This ring forms the foot of a corkscrew: it centres the tool on a wine bottle's lip, 27 to 30 mm across, keeps metal off the glass and lets a 24 mm cork pass up through it. Measured from the table, it goes into a cast metal body 40 mm across whose rim is at 0.9 mm and whose bore is 37 mm and parallel up to 4 mm, then narrows by 1.2 degrees a side to a shoulder at 13 mm with a 34.4 mm opening; the screw's point waits as low as 8.8 mm, and the lip must stay below it. The lip pushes up with 590 N, the ring must stay in when the tool is lifted, it meets wine and washing-up water, and 100,000 are needed a year.

Polypropylene is soft against glass and unharmed by wine and water, and this shape moulds in two halves without slides. A 45 degree cone from 32 to 25 mm centres any lip in the range and ends at a height of 8 mm, below the waiting point. The 25 mm passage clears the cork and has a lead-in above for pushing it back.

The load goes up a sleeve about 2 mm thick to the body's shoulder, over some 84 mm²: 590 / 84 = 7 MPa. The flange stops 0.2 mm short of the body's rim, so the shoulder does take the load. The cone is 2.5 mm thick, cored from above and backed by twelve gussets, which avoids a thick lump that would sink.

A short band, 37.25 mm in the 37 mm bore, holds the ring by its press fit. Above it the sleeve is 0.3 mm smaller than the bore, so it slides in easily.

CAD program (CadQuery, mm):

```python
"""Seat ring. A cone for the bottle's lip in a sleeve, whose top bears on the body's shoulder; a press band keeps it in."""

import math
import cadquery as cq

core_draft = 1.2
flange_d, flange_t = 39, 0.7
seat_d, seat_top = 37, 13
band_top = 4
band_tight, band_lead = 0.25, 1.6  # the ring's press band in the body's bore
mouth_d, lip_d, passage_d, passage_z = 33, 32, 25, 8  # a 45 degree cone from lip_d to the cork's passage centres the lip
seat_wall, cone_t, passage_lead, seat_play = 2, 2.5, 1, 0.3
gussets, gusset_t = 12, 1.4  # behind the cone


def tan(degrees):
    return math.tan(math.radians(degrees))


def outline(corners):
    """A sketch through corners (x, y) or (x, y, radius)."""
    sketch = cq.Sketch().face(cq.Wire.makePolygon([cq.Vector(*c[:2]) for c in corners], close=True))
    for x, y, radius in (c for c in corners if len(c) == 3):
        sketch = sketch.reset().vertices(cq.selectors.NearestToPointSelector((x, y, 0))).fillet(radius)
    return sketch.reset()


def seat_r(z):
    """The radius of the body's bore for the seat ring, on its drafted part."""
    return seat_d / 2 - (z - band_top) * tan(core_draft)


outer, band, inner = seat_r(seat_top) - seat_play / 2, (seat_d + band_tight) / 2, passage_d / 2
cone_z = passage_z - (lip_d - passage_d) / 2
crest = (inner + passage_lead, passage_z - passage_lead + cone_t * math.sqrt(2))
valley = (lip_d / 2, cone_z + cone_t * math.sqrt(2))
gusset = (
    cq.Workplane("XZ")
    .polyline([crest, (outer - seat_wall / 2, seat_top), (outer - seat_wall / 2, passage_z - 1), (crest[0], passage_z)])
    .close()
    .extrude(gusset_t / 2, both=True)
)
profile = outline([(mouth_d / 2, 0, 0.4), (flange_d / 2, 0), (flange_d / 2, flange_t), (band, flange_t, 0.4), (band, band_top - band_lead / 2),
                   ((seat_d - seat_play) / 2, band_top + band_lead / 2), (outer, seat_top, 0.2),
                   (outer - seat_wall, seat_top, 0.3), (*valley, 0.6), (*crest, 0.5), (inner, crest[1] - passage_lead, 1),
                   (inner, passage_z, 0.5), (lip_d / 2, cone_z, 1)])
ring = cq.Workplane("XZ").placeSketch(profile).revolve(360, (0, 0, 0), (0, 1, 0))
for i in range(gussets):
    ring = ring.union(gusset.rotate((0, 0, 0), (0, 0, 1), i * 360 / gussets))

result = ring
```
